The upper arm of a heavy handling robot links its shoulder and elbow drives and swings fore and aft. Datum: the shoulder axis with the arm upright; x left from the robot's middle plane, y rearward, z up, in mm.
- Shoulder drive: output face at x 168, looking left; 120 pilot, twelve M16 on a 190 circle.
- Elbow drive: output face at x 211, z 1,075, looking left; 120 pilot, twelve M16 on a 176 circle.
- Balancer eye, 40 thick, on a 40 mm pin along x at x 172, y 225, z −40; it pulls with up to 28 kN.
- Peak drive torques: 14,900 N m at the shoulder, 13,200 at the elbow.
- End-stop blows: 300 kN about 200 mm from the shoulder axis, 200 kN about 178 mm from the elbow axis.
- Stop pads have radial faces, at angles counted from rearward by way of up. The shoulder's are fixed, 70 wide about x 47, at 49° and 208°, and stop the arm 62° back and 78° forward. The elbow's turn with the forearm, 40 wide about x 162, at 113° and 193° when it is level, and stop it 182° up and 80° down.
- A cable trunk with 57 mm plugs must pass up through it.
- Screws are tightened from the left.
- 1,500 a year; dusty, with splashes.

Both drives sit on the same side, so the arm is one hollow beam to their left. A closed box resists the bending and the twist from the offset. Sand casting in ductile iron forms the box, hubs, stop lugs and balancer fork in one piece, and the iron can yield locally in a crash without shattering.

The walls are 18 mm. Two thirds of the way up, the box is about 245 deep and 149 wide. Shoulder peak plus balancer, 21 kN m, gives some 27 MPa there. A blow on the shoulder stop, 60 kN m, would give some 76 MPa if all of it passed up the arm, well under the iron's yield of about 250 MPa.

Each drive bolts to a 28 mm web inside a hub. A 226 mm opening opposite lets the M16 screws and their driver in; a screwed cover closes it. The fork leaves 44 mm for the 40 mm eye. The wall is thicker behind both stop lugs. The trunk enters and leaves through openings 60 mm wide, which pass its plugs. Splashes can get in by the upper one and run down into the shoulder hub, where without a way out they would stand up to 60 mm deep below the cover's opening. A 10 mm drain hole through the hub's rim, at x 205, y 0, lets them out at the lowest point when the arm is upright. A leaning arm can hold some back until it next stands upright.

The model, in FreeCAD:

```python
"""Upper arm. J2 is the shoulder's axis and J3 the elbow's."""

import math
import FreeCAD as App
import Part
from FreeCAD import Vector

DOWN, LEFT, RIGHT, FRONT, REAR = (0, 0, -1), (1, 0, 0), (-1, 0, 0), (0, -1, 0), (0, 1, 0)
ACROSS = {DOWN: LEFT, LEFT: REAR, RIGHT: FRONT, FRONT: LEFT, REAR: RIGHT}


def facing(way, x=0, y=0, z=0):
    """A place whose z looks that way."""
    x_dir, z_dir = Vector(*ACROSS[way]), Vector(*way)
    return App.Placement(Vector(x, y, z), App.Rotation(x_dir, z_dir.cross(x_dir), z_dir, "ZXY"))


def pos(x=0, y=0, z=0):
    return App.Placement(Vector(x, y, z), App.Rotation())


def spin(angle):
    return App.Placement(Vector(), App.Rotation(Vector(0, 0, 1), angle))


def spots(place, points):
    return [place * pos(*p) for p in points]


def polar(radius, angle):
    return radius * math.cos(math.radians(angle)), radius * math.sin(math.radians(angle))


def circle_of(place, pcd, count):
    """A bolt circle; it straddles the x axis."""
    return spots(place, [polar(pcd / 2, 180 / count + 360 * k / count) for k in range(count)])


PITCH = {3: 0.5, 4: 0.7, 5: 0.8, 6: 1, 8: 1.25, 10: 1.5, 12: 1.75, 16: 2, 20: 2.5, 24: 3}
TAP_DRILL = {3: 2.5, 4: 3.3, 5: 4.2, 6: 5, 8: 6.8, 10: 8.5, 12: 10.2, 16: 14, 20: 17.5, 24: 21}
CLEAR = {3: 3.4, 4: 4.5, 5: 5.5, 6: 6.6, 8: 9, 10: 11, 12: 13.5, 16: 17.5}  # ISO 273, medium
DRILL_POINT, TAP_RUN_OUT = 0.3, 2.5  # in diameters and in pitches
STOCK, BORE_STOCK = 3, 5  # on cast faces, and on the diameter of cored bores
LEAD_IN = 0.8
MARK = (3, 2)  # drilled witness marks; a pair lines up at each axis's zero
SHOULDER_UP = 670
UPPER_ARM = 1075
TRUNK_PLUG_D = 57
J2R = {"hub": 250, "pilot": 120, "foot": 84, "out_pcd": 190, "out_screw": 16}
J3R = {"hub": 226, "pilot": 120, "foot": 75, "out_pcd": 176, "out_screw": 16}
REDUCER_PILOT_HIGH = 4

PIVOT_X = 172
PIVOT_Z = 630
CRANK_BACK = 225
EYE_BUSH_BORE = 40
EYE_ROOM = 82
COVER_THICK = 3
J2_FACE = facing(LEFT, 84 + J2R["foot"])
ARM_LUG_FACES = (111, 130)
J2_MARK_AT = 126
SADDLE_FOOT = (76, 24)
SADDLE_SCREWS = [(31, 0), (-31, 0)]
ARM_WALL, ARM_RIGHT, ARM_HUB_LEFT, ARM_HEAD_RIGHT, ARM_HEAD_LEFT = 18, 98, 240, 186, 305
ARM_HUB_D, ARM_HEAD_D, ARM_RECESSES, ARM_WEB, ARM_LIP = 382, 290, (338, 266), 28, 100
ARM_HUB = [(0, ARM_RIGHT), (ARM_HUB_D, ARM_RIGHT), (ARM_HUB_D, 228), (362, ARM_HUB_LEFT), (0, ARM_HUB_LEFT)]
HUB_ROOMS = [[(0, 0), (346, 0), (346, 12), (326, 20), (0, 20)], [(0, 0), (254, 0), (254, 42), (0, 42)]]  # from the webs
ARM_FRONT_VIEW = [(ARM_RIGHT, 0), (ARM_RIGHT, 255), (106, 390), (175, 730), (188, 805), (188, UPPER_ARM), (ARM_HEAD_LEFT, UPPER_ARM),
                  (ARM_HEAD_LEFT + 3, 935), (321, 800), (325, 230), (ARM_HUB_LEFT, 38), (ARM_HUB_LEFT, 0)]
ARM_SIDE_VIEW = [(-190, 0), (-197, 22), (-197, UPPER_ARM), (130, UPPER_ARM), (98, 950), (88, 790), (70, 710), (60, 385), (68, 245), (92, 175), (150, 112), (150, 0)]
ARM_PEAK, ARM_KNEE = Vector(197, -197, 337), Vector(188, -177, 802)
ARM_FACETS = [(Vector(ARM_RIGHT, -197, 43), ARM_PEAK, ARM_KNEE), (ARM_PEAK, Vector(282, -197, 144), ARM_KNEE),
              (ARM_KNEE, Vector(321, -164, 796), Vector(305, -143, 996)), (ARM_KNEE, Vector(276, -144, 1012), Vector(188, -134, 1020))]
HUB_COVERS = [facing(LEFT, ARM_HUB_LEFT - COVER_THICK), facing(LEFT, ARM_HEAD_LEFT - COVER_THICK, 0, UPPER_ARM)]
HUB_OPENING, HUB_COVER_D, HUB_COVER_SCREWS = 226, 264, circle_of(pos(), 246, 6)
J3_FACE = facing(LEFT, 136 + J3R["foot"])
ARM_WEBS = [J2_FACE, pos(0, 0, UPPER_ARM) * J3_FACE]
ARM_LUG, ARM_LUG_X = [polar(r, ARM_LUG_FACES[k]) for r, k in ((188, 0), (252, 0), (246, 1), (188, 1))], (25, ARM_RIGHT + 5)
ARM_LUG_ROOT, ARM_LUG_BLEND = [polar(r, ARM_LUG_FACES[k] + (-4, 4)[k]) for r, k in ((180, 0), (258, 0), (250, 1), (180, 1))], 13  # blended into the arm
J3_STOP_FACES, J3_STOP_FROM = (-87, -69), 156  # radial, so that they lie flat on the elbow's pads
J3_STOP = [polar(J3_STOP_FROM, J3_STOP_FACES[0]), *[polar(r, J3_STOP_FACES[1]) for r in (J3_STOP_FROM, 205)], (78, -260), polar(260, J3_STOP_FACES[0])]
J3_STOP_X, J3_STOP_ROUND = (146, 195), 40
LUG_BACKS = [(ARM_RIGHT, 140, -190, -40, 120, 270), (ARM_HEAD_RIGHT, 226, -25, 100, 800, 940)]  # the wall is thicker behind both lugs
CRANK_PIN = facing(LEFT, PIVOT_X, CRANK_BACK, PIVOT_Z - SHOULDER_UP)
CLEVIS_GAP, CLEVIS_THICK, CLEVIS_D, CLEVIS = 44, 26, 84, [(0, 42), (-70, 110), (-90, -70), (0, -42)]
CLEVIS_FACE = CRANK_PIN * pos(0, 0, CLEVIS_GAP / 2 + CLEVIS_THICK - 2)
EYE_PIN_SCREWS = circle_of(pos(), 55, 2)
HARNESS_IN = App.Placement(Vector(297, -100, 165), App.Rotation(Vector(1, 0, 0), 14) * App.Rotation(Vector(0, 1, 0), -20))
HARNESS_OUT = facing(LEFT, 285, -40, 500)
SLEEVE_SPAN, HARNESS_WAY = (0, 90), TRUNK_PLUG_D + 3
SLEEVE_BOSS, HARNESS_WAY_SPAN = [(0, 30), (80, 30), (84, SLEEVE_SPAN[1]), (0, SLEEVE_SPAN[1])], (-50, 100)
SADDLE = facing(LEFT, 324, -40, 643)
HUB_DRAIN = facing(DOWN, 205, 0, -ARM_HUB_D / 2)  # under the lowest part of the shoulder hub's room
# place, diameter and height
ARM_SEATS = [
    *[(p * facing(DOWN), r["hub"] + 6, STOCK) for p, r in zip(ARM_WEBS, (J2R, J3R))],
    *[(p * pos(0, 0, ARM_WEB), HUB_OPENING - 4, STOCK) for p in ARM_WEBS],
    *[(p, HUB_COVER_D + 4, COVER_THICK) for p in HUB_COVERS],
    (CLEVIS_FACE, 70, 2)]
# mouth, diameter and depth
ARM_BORES = [*[(p * facing(DOWN), J2R["pilot"], REDUCER_PILOT_HIGH + 2) for p in ARM_WEBS],
             (CLEVIS_FACE, EYE_BUSH_BORE, CLEVIS_GAP + 2 * CLEVIS_THICK - 1)]
# places, diameter, depth and kind
ARM_HOLES = [*[(circle_of(p * pos(0, 0, ARM_WEB), r["out_pcd"], 12), CLEAR[r["out_screw"]], ARM_WEB, "clear") for r, p in zip((J2R, J3R), ARM_WEBS)],
             ([c * p for c in HUB_COVERS for p in HUB_COVER_SCREWS], 6, 11, "tap"), ([CLEVIS_FACE * p for p in EYE_PIN_SCREWS], 6, 11, "tap"),
             (spots(SADDLE, SADDLE_SCREWS), 6, 11, "tap"), ([HUB_DRAIN], 10, ARM_WALL + 2, "clear"),
             ([facing(RIGHT, ARM_LUG_X[0], *polar(204, J2_MARK_AT)), facing(REAR, ARM_HEAD_RIGHT + 6, ARM_HEAD_D / 2, UPPER_ARM)], *MARK, "blind")]


def block(x0, x1, y0, y1, z0, z1):
    return Part.makeBox(x1 - x0, y1 - y0, z1 - z0, Vector(x0, y0, z0))


def boss(place, d, height):
    return Part.makeCylinder(d / 2, height).transformed(place.toMatrix())


def outline_of(points, inset=0):
    face = Part.Face(Part.makePolygon([Vector(x, y, 0) for x, y in points + points[:1]]))
    return face.makeOffset2D(-inset, join=2) if inset else face


def prism(place, points, height, inset=0):
    return outline_of(points, inset).extrude(Vector(0, 0, height)).transformed(place.toMatrix())


def pad(place, size, height, corner):
    box = Part.makeBox(size[0], size[1], height, Vector(-size[0] / 2, -size[1] / 2, 0))
    upright = [e for e in box.Edges if e.BoundBox.ZLength > height / 2]
    return box.makeFillet(corner, upright).transformed(place.toMatrix())


def oval(place, centres, d, height):
    c, r = centres / 2, d / 2
    wire = Part.Wire([
        Part.LineSegment(Vector(-c, -r, 0), Vector(c, -r, 0)).toShape(),
        Part.Arc(Vector(c, -r, 0), Vector(c + r, 0, 0), Vector(c, r, 0)).toShape(),
        Part.LineSegment(Vector(c, r, 0), Vector(-c, r, 0)).toShape(),
        Part.Arc(Vector(-c, r, 0), Vector(-c - r, 0, 0), Vector(-c, -r, 0)).toShape()])
    return Part.Face(wire).extrude(Vector(0, 0, height)).transformed(place.toMatrix())


def turn(profile, place=pos()):
    section = Part.Face(Part.makePolygon([Vector(d / 2, 0, z) for d, z in profile + profile[:1]]))
    return section.revolve(Vector(0, 0, 0), Vector(0, 0, 1), 360).transformed(place.toMatrix())


def ring(bore, od, z0, z1):
    return [(bore, z0), (od, z0), (od, z1), (bore, z1)]


def machine(part, seats, bores):
    """Faces and pilot bores; each fit has a lead-in."""
    for place, d, height in seats:
        part = part.cut(boss(place, d, height))
    for mouth, d, depth in bores:
        profile = [(0, -depth), (d, -depth), (d, -LEAD_IN), (d + 2 * LEAD_IN, 0), (0, 0)]
        part = part.cut(turn(profile, mouth))
    return part


def drill(part, holes):
    tools = []
    for places, d, depth, kind in holes:
        if kind == "tap":
            core, deep = TAP_DRILL[d], depth + TAP_RUN_OUT * PITCH[d]
            tool = turn([(0, -deep - DRILL_POINT * core), (core, -deep), (core, -depth), (d, -depth), (d, 0), (0, 0)])
        else:
            tool = boss(pos(0, 0, -depth), d, depth)
        tools += [tool.transformed(place.toMatrix()) for place in places]
    return part.cut(tools)


def arm_beam(inset):
    """The faceted beam between the hubs, or with an inset the room inside it."""
    beam = prism(facing(FRONT, 0, ARM_HUB_D), ARM_FRONT_VIEW, 2 * ARM_HUB_D, inset)
    beam = beam.common(prism(facing(LEFT), ARM_SIDE_VIEW, ARM_HUB_D, inset))
    for a, b, c in ARM_FACETS:
        outward = (b - a).cross(c - a)
        outward.normalize()
        place = App.Placement(a - outward * inset, App.Rotation(Vector(0, 0, 1), outward))
        beam = beam.cut(block(-2000, 2000, -2000, 2000, 0, 4000).transformed(place.toMatrix()))
    if inset:  # metal stays round the hubs' webs and cover seats
        for place, cover, d in zip(ARM_WEBS, HUB_COVERS, (ARM_HUB_D, ARM_HEAD_D + 12)):
            beam = beam.cut(boss(place * facing(DOWN, z=ARM_WEB + STOCK), d, 120))
            beam = beam.cut(boss(cover * pos(0, 0, -ARM_WALL), HUB_COVER_D + 2 * ARM_WALL + 12, 120))
        for box in LUG_BACKS:
            beam = beam.cut(block(*box))
    return beam


def upper_arm_casting():
    arm = arm_beam(0)
    arm = arm.fuse(turn(ARM_HUB, facing(LEFT) * spin(90)))
    arm = arm.fuse(boss(facing(LEFT, ARM_HEAD_RIGHT, 0, UPPER_ARM), ARM_HEAD_D, ARM_HEAD_LEFT - ARM_HEAD_RIGHT))
    arm = arm.fuse(prism(facing(LEFT, ARM_LUG_X[0]), ARM_LUG, ARM_LUG_X[1] - ARM_LUG_X[0]))
    sections = [Part.makePolygon([Vector(x, y, z) for y, z in lug + lug[:1]])
                for x, lug in ((ARM_RIGHT - ARM_LUG_BLEND, ARM_LUG), (ARM_RIGHT + 1, ARM_LUG_ROOT))]
    arm = arm.fuse(Part.makeLoft(sections, True, True))
    stop = prism(pos(), J3_STOP, J3_STOP_X[1] - J3_STOP_X[0])
    stop = stop.makeFillet(J3_STOP_ROUND, [max(stop.Edges, key=lambda e: e.CenterOfMass.x)])
    arm = arm.fuse(stop.transformed(facing(LEFT, J3_STOP_X[0], 0, UPPER_ARM).toMatrix()))
    for start in (CLEVIS_GAP / 2, -CLEVIS_GAP / 2 - CLEVIS_THICK):  # the balancer's clevis
        arm = arm.fuse(prism(CRANK_PIN * pos(0, 0, start), CLEVIS, CLEVIS_THICK))
        arm = arm.fuse(boss(CRANK_PIN * pos(0, 0, start), CLEVIS_D, CLEVIS_THICK))
    arm = arm.removeSplitter()
    arm = arm.cut(boss(CRANK_PIN * pos(0, 0, -CLEVIS_GAP / 2), EYE_ROOM, CLEVIS_GAP))
    arm = arm.cut(arm_beam(ARM_WALL))
    for place, cover, room, recess, angle in zip(ARM_WEBS, HUB_COVERS, HUB_ROOMS, ARM_RECESSES, (90, -90)):
        arm = arm.cut(boss(place * facing(DOWN, z=-STOCK), recess, 100))
        floor = place * pos(0, 0, ARM_WEB + STOCK)
        arm = arm.cut(turn(room, floor * spin(angle)))
        arm = arm.cut(boss(floor, HUB_OPENING, 200))
        arm = arm.cut(boss(cover * pos(0, 0, COVER_THICK), HUB_COVER_D + 12, 100))
        arm = arm.cut(boss(place * pos(0, 0, -STOCK), J2R["pilot"] - BORE_STOCK, 2 * ARM_WEB))
        arm = arm.fuse(turn(ring(ARM_LIP, J2R["pilot"], 13, 21), place))
    arm = arm.fuse(turn(SLEEVE_BOSS, HARNESS_IN * spin(180)))
    arm = arm.cut(turn(ring(0, HARNESS_WAY, *HARNESS_WAY_SPAN), HARNESS_IN))
    arm = arm.fuse(pad(SADDLE * facing(DOWN), (SADDLE_FOOT[0] + 6, SADDLE_FOOT[1] + 6), 14, 6))
    arm = arm.cut(oval(HARNESS_OUT * spin(90), 130, HARNESS_WAY, 60))
    return arm.removeSplitter()


arm = upper_arm_casting()
arm = machine(arm, ARM_SEATS, ARM_BORES)
arm = drill(arm, ARM_HOLES)

result = arm.removeSplitter()
Part.show(result)
```
